In a robot's shoulder joint, a crossed roller bearing sits on an aluminium hub. Its inner ring must be clamped there for good.

- The bearing's inner ring is 45 mm in the bore, 55 mm outside and 10 mm wide. The outer ring starts at 55.2 mm and stands still, so nothing that turns may touch it.
- The hub has an M45 x 0.75 thread, which starts just under the bearing's rear face and ends 3.6 mm behind it.
- A thin steel gear cup, fitted afterwards, turns with the hub 4.3 mm behind that face.
- The stretched arm tilts the bearing with about 110 N m, both ways.
- It is tightened from the rear, before the cup goes on, and runs in grease.
- 800 a year.

Only a thin ring fits here. I make it 54 mm outside, 0.5 mm a side smaller than the inner ring, so it cannot touch the ring that stands still. At 3.5 mm thick it stays on the hub's thread and leaves 0.8 mm to the gear cup.

If the clamping alone resists 110 N m on a mean diameter of 49.5 mm, it needs 4 x 110 / 0.0495 = 8.9 kN. About 2.8 mm of full thread, half of it metal at the shear line, then carries 45 MPa. C45 steel takes that easily, and so does the aluminium hub.

It is turned, with the clamping face and the thread cut in one chucking so that the face pulls square on the bearing. Flats or slots would weaken a ring only 4.5 mm wide. Four blind holes, 2 mm wide and 2 mm deep on a 49.5 mm circle, take a pin spanner instead. At a friction of 0.12, 8.9 kN needs about 55 N m, or 0.55 kN on each of four pins. That bends a 2 mm pin with about 700 MPa, so the spanner must have four hardened pins; with two, each would bear twice as much. Thread lock secures it.

The model, in build123d:

```python
"""Ring nut 25. Clamps the bearing's inner ring on the hub; set with a pin spanner and thread lock. The bearing's rear face is z = -14, and the rear is toward -z."""

from typing import NamedTuple
from build123d import *

class Drive(NamedTuple):
    """A joint cartridge. Its output face is z = 0, and depths count back from there."""

    size: int
    ratio: int
    spline: float  # circular spline, a plain ring
    spline_w: float
    spline_pcd: float
    spline_screw: int
    cup: float  # flexspline
    cup_room: float
    cup_depth: float
    boss: float
    boss_bore: float
    boss_pcd: float
    boss_screw: int
    boss_screws: int
    screws: int  # in the mounting flange
    journal: float  # crossed roller bearing, bore and outside
    race: float
    stator: float  # motor
    stack: float
    winding: float
    air_gap: float
    rotor_bore: float
    brake_l: float
    tie_screw: int  # length of the three screws through board holder, brake and motor carrier
    pilot: float  # output face
    out_pcd: float
    out_screw: int
    adapter: float
    collar_screw: int
    rated: float  # N m without pause: the motor's torque x ratio x 0.72 for gear and seals, which is under the reducer's greatest mean load
    peak: float  # at the driver's current limit; the reducer bears more, and the output face holds it by friction alone
    relief: float = 0  # off the board holder's outside, to clear the ribs of the link's drum

    body = property(lambda s: s.spline + 2 * SLEEVE)
    flange = property(lambda s: s.spline + 15)
    mount_pcd = property(lambda s: s.spline + 7.5)
    cover_pcd = property(lambda s: s.spline + 7)
    carrier = property(lambda s: s.stator + 10)
    rim_pcd = property(lambda s: s.stator + 5)
    land = property(lambda s: s.journal + 8)
    seal = property(lambda s: (s.land, s.land + 8, SEAL_W))
    ring_thread = property(lambda s: s.race + 2)
    out_length = property(lambda s: 2 * s.out_screw + 4)
    seat = property(lambda s: CUP_AT + s.cup_depth)
    floor = property(lambda s: s.seat + s.spline_w)
    carrier_at = property(lambda s: s.floor + MOTOR_FLANGE_T)
    bearing_at = property(lambda s: s.carrier_at - BEARING_LIP - INPUT_BEARING[2])
    stack_at = property(lambda s: s.carrier_at - WINDING_GROOVE[1] + 0.6 + s.winding)
    rim = property(lambda s: s.stack_at + s.stack + s.winding + 1)
    tail = property(lambda s: s.rim + s.brake_l)
    tie_seat = property(lambda s: s.carrier_at + s.tie_screw - 5)
    board = property(lambda s: s.tail + BOARD_GAP)


SIZE_25 = Drive(size=25, ratio=160, spline=85, spline_w=10, spline_pcd=75, spline_screw=4, cup=63.5, cup_room=66, cup_depth=21.8, boss=40, boss_bore=20, boss_pcd=30, boss_screw=6, boss_screws=8,
                screws=12, journal=45, race=70, stator=75, stack=20, winding=4, air_gap=55, rotor_bore=45, brake_l=8, tie_screw=40, pilot=16, out_pcd=36, out_screw=6, adapter=80, collar_screw=5, rated=138, peak=150, relief=0.3)
LAND = 4
RACE_W = 10
NUT_T = 3.5
SEAL_W = 2.5
RACE_END = LAND + RACE_W
CUP_AT = RACE_END + NUT_T + 0.5
SLEEVE = 1
MOTOR_FLANGE_T = 7
BEARING_LIP = 0.8
WINDING_GROOVE = (10, 2)
INPUT_BEARING = (15, 24, 5)
BOARD_GAP = 4
LEAD_IN = 0.5
PITCH = {2.5: 0.45, 3: 0.5, 4: 0.7, 5: 0.8, 6: 1, 8: 1.25, 10: 0.75, 12: 1.75, 20: 1.5}  # M10 and M20 are the fine threads of socket and glands
CLEARANCE = {2.5: 2.9, 3: 3.4, 4: 4.5, 5: 5.5, 6: 6.6, 8: 9}
COUNTERBORE, BUTTON_COUNTERBORE = {3: 5.8, 4: 8, 5: 10, 6: 11, 8: 14}, {4: 8.5}
DOWN = (Align.CENTER, Align.CENTER, Align.MAX)


class Holes(NamedTuple):
    """Like holes. Each mouth has its z out of the material. Kinds: drilled, reamed, bored (d is the hole's); tapped, tapped through, clear, countersunk, counterbored (d is the screw's)."""

    kind: str
    d: float
    depth: float
    mouths: list
    seat: float = 0  # how far below the mouth a sunk head lies
    button: bool = False  # the screws have low, wide button heads

    counterbore = property(lambda holes: (BUTTON_COUNTERBORE if holes.button else COUNTERBORE)[holes.d])


def ring(plane, pcd, angles):
    """Mouths on a bolt circle; angles may be a count."""
    angles = [k * 360 / angles for k in range(angles)] if isinstance(angles, int) else angles
    return [plane.location * Rot(Z=a) * Pos(pcd / 2, 0) for a in angles]


def under(z):
    return Plane((0, 0, z), x_dir=(1, 0, 0), z_dir=(0, 0, -1))


def drill(sets):
    """Cuts sets of holes in the part that is being built."""
    for holes in sets:
        with Locations(*holes.mouths):
            d = CLEARANCE[holes.d] if holes.kind in ("clear", "countersunk", "counterbored") else holes.d
            Cylinder(d / 2, holes.depth, align=DOWN, mode=Mode.SUBTRACT)
            if holes.kind == "tapped":
                Cylinder((d - PITCH[d]) / 2, holes.depth + 3 * PITCH[d], align=DOWN, mode=Mode.SUBTRACT)
            elif holes.kind == "reamed":
                Cylinder(d / 2 - 0.1, holes.depth + 0.5, align=DOWN, mode=Mode.SUBTRACT)
            elif holes.kind == "counterbored":
                Cylinder(holes.counterbore / 2, holes.seat, align=DOWN, mode=Mode.SUBTRACT)
            elif holes.kind == "countersunk":
                rim = 1.12 * holes.d + holes.seat
                Cone(1, rim, rim - 1, align=DOWN, mode=Mode.SUBTRACT)
            elif holes.kind == "bored":
                Cone(d / 2 - LEAD_IN, d / 2 + LEAD_IN, 2 * LEAD_IN, align=DOWN, mode=Mode.SUBTRACT)


def chamfered(profile):
    """The (radius, z) corners of a turned section, from rows of diameter, z and, if there is one, a chamfer."""
    points, out = [Vector(row[0] / 2, row[1]) for row in profile], []
    for k, (point, row) in enumerate(zip(points, profile)):
        neighbours = (points[k - 1], points[(k + 1) % len(points)])
        out += [point + (other - point).normalized() * row[2] for other in neighbours] if len(row) > 2 else [point]
    return [(round(p.X, 3), round(p.Y, 3)) for p in out]


def section(profile, plane=Plane.XZ):
    with BuildSketch(plane) as sketch:
        Polygon(*chamfered(profile), align=None)
    return sketch.sketch


def tube(bore, outside, z0, z1, edge=0.3):
    return [(bore, z0, edge), (outside, z0, edge), (outside, z1, edge), (bore, z1, edge)]


def ring_nut_profile(s):
    return tube(s.journal, s.journal + 9, -RACE_END, -RACE_END - NUT_T)


def ring_nut_holes(s):
    return [Holes("drilled", 2, 2, ring(under(-RACE_END - NUT_T), s.journal + 4.5, 4))]


s = SIZE_25
profile = ring_nut_profile(s)
holes = ring_nut_holes(s)

with BuildPart() as piece:
    revolve(section(profile), Axis.Z)
    drill(holes)

result = piece.part
```
